- Closes the bay of a laser tube along the rear top edge of a laser cutter; swings up and right over for service.
- Datum: x from the middle, y back from the hinge line, z down from the cabinet's top.
- Opening between the shoulders: 1724 mm. The cabinet's rear face is at y = 129; the body begins at z = 318.
- The cabinet's top ends at y = -1, above a partition whose rear face is at y = -3. At each end of the opening a jamb reaches 16 mm in, close behind the cover, from y = 7 to the rear and down to z = 313.
- Three hinges at x = -600, 0 and 600, each with two M4 screws 30 mm apart at y = 14, tapped in the hinge.
- Two 19 mm cam locks with flats at x = ±815, z = 283. Their keepers are 60 mm wide and stand behind the lower edge.
- Fully open, it lies on rubber rests at x = ±690, 106 mm ahead of the hinge line.
- Two bought pulls, each for an 80 x 36 mm cut-out in 1.5 mm sheet.
- Must block stray laser light. 300 a year.

A steel sheet blocks the beam, and two main faces meet at the corner, so the cover is an angle folded from 1.5 mm DC01. It is 1720 mm long, with 2 mm of gap at each end, and weighs about 9.5 kg.

The top is 128 mm deep and the rear 316 mm high. A 12 mm flange along the lower edge keeps that long free edge straight, but lies level above the 2 mm gap to the body and doesn't close it. It stops 77 mm short of each end, since the lock keepers stand there. The jambs cover the gaps at the ends.

The folded sheet alone would let stray light out through the 2 mm gap under the flange, and through a hole of about 16 x 5 mm outside each keeper. So a 1736 x 25 mm strip of the same sheet is welded to the rear's outer face along the lower edge, from x = -868 to 868 and from z = 300 to 325. It laps 7 mm over the body and 6 mm over each shoulder, and swings outward, clear of both. It adds 0.5 kg.

The cover can't close the 2 mm slot along the hinge line. The cabinet's designer is asked for a 15 x 10 mm angle of 1.5 mm sheet, 1740 mm long, welded to the partition with its 10 mm leg under the slot from y = -3 to 7, where the jambs begin, and that leg's upper face at z = 1.5, against the cover's underside. Without the angle, stray light gets out there.

The top reaches past the rests' 106 mm when folded over, so the cover lies on its own flat face and needs no stay.

Two cut-outs for the pulls are at x = ±380, z = 240, low on the rear, where two hands lift with a long lever. The lock holes are 19.3 mm with flats 16.3 mm apart, so the locks can't turn. All are cut by laser before bending.

The model, in CadQuery:

```python
"""Tube cover, drawn where it stands: x from the middle, y back from the cabinet's front, z up from the floor.

The brief's datum, on the hinge line at the cabinet's top, is at y = 1241, z = 930 here, and its z runs down.
"""

import cadquery as cq

DEPTH = 1370
TOP = 930
SEAM = 612  # the hood stands on the body here
T = 1.5
GAP = 2
COVER_Y, COVER_HALF, COVER_HINGES = 1241, 860, (-600, 0, 600)  # tube cover: hinge line, half width, hinges
COVER_FLANGE = 12
STRIP_HALF, STRIP_Z = 868, (605, 630)  # strip over the gap to the body: half length, lower and upper edge
COVER_LOCK_X = 815
COVER_PULL = (380, 690)
HINGE_HOLE = 14
HINGE_PITCH = 30
LOCK_IN = 35
KEEPER_W = 60
PULL_CUT = (80, 36)
CLEAR = {3: 3.4, 4: 4.5, 5: 5.5, 6: 6.6, 8: 9, 10: 11, 12: 12.5, 16: 17.5}
SIDES = (-1, 1)


def hinge_holes(middles, line):
    return [(m + s * HINGE_PITCH / 2, line) for m in middles for s in SIDES]


def back():
    """Workplane on the cover's outer back face: x along x, y along z, extruding into the sheet."""
    return cq.Workplane("XZ", origin=(0, DEPTH, 0))


def lock_holes(points):
    """Double-D holes for 19 mm cam locks."""
    flats = back().pushPoints(points).rect(16.3, 20).extrude(T)
    return back().pushPoints(points).circle(19.3 / 2).extrude(T).intersect(flats)


COVER_LOCKS = [(s * COVER_LOCK_X, SEAM + LOCK_IN) for s in SIDES]


def make_tube_cover():
    low, (pull_x, pull_z) = SEAM + GAP, COVER_PULL

    # bent sheet, with an inside radius of T at each bend
    cover = (
        cq.Workplane("YZ")
        .polyline([
            (COVER_Y + 1, TOP),
            (DEPTH, TOP),
            (DEPTH, low),
            (DEPTH - COVER_FLANGE, low),
            (DEPTH - COVER_FLANGE, low + T),
            (DEPTH - T, low + T),
            (DEPTH - T, TOP - T),
            (COVER_Y + 1, TOP - T),
        ])
        .close()
        .extrude(COVER_HALF, both=True)
    )
    cover = cover.edges("|X").edges(">>Y[-2]").fillet(T)
    cover = cover.edges("|X").edges(">Y").fillet(2 * T)

    # the flange ends at the keepers
    flange_end = COVER_LOCK_X - KEEPER_W / 2 - GAP
    ends = (
        cq.Workplane("XY")
        .pushPoints([(s * (flange_end + COVER_HALF) / 2, DEPTH / 2) for s in SIDES])
        .rect(COVER_HALF - flange_end, DEPTH)
        .extrude(low + 3 * T)
    )
    pulls = (
        back()
        .pushPoints([(s * pull_x, pull_z) for s in SIDES])
        .rect(*PULL_CUT)
        .extrude(T)
        .edges("|Y")
        .fillet(1)
    )
    hinges = (
        cq.Workplane("XY", origin=(0, 0, TOP))
        .pushPoints(hinge_holes(COVER_HINGES, COVER_Y + HINGE_HOLE))
        .circle(CLEAR[4] / 2)
        .extrude(-T)
    )
    cover = cover.cut(ends).cut(pulls).cut(lock_holes(COVER_LOCKS)).cut(hinges)

    # welded on outside, it stops stray light
    strip = (
        cq.Workplane("XY", origin=(0, DEPTH, STRIP_Z[0]))
        .box(2 * STRIP_HALF, T, STRIP_Z[1] - STRIP_Z[0], centered=(True, False, False))
    )
    return cover.union(strip)


result = make_tube_cover()
```
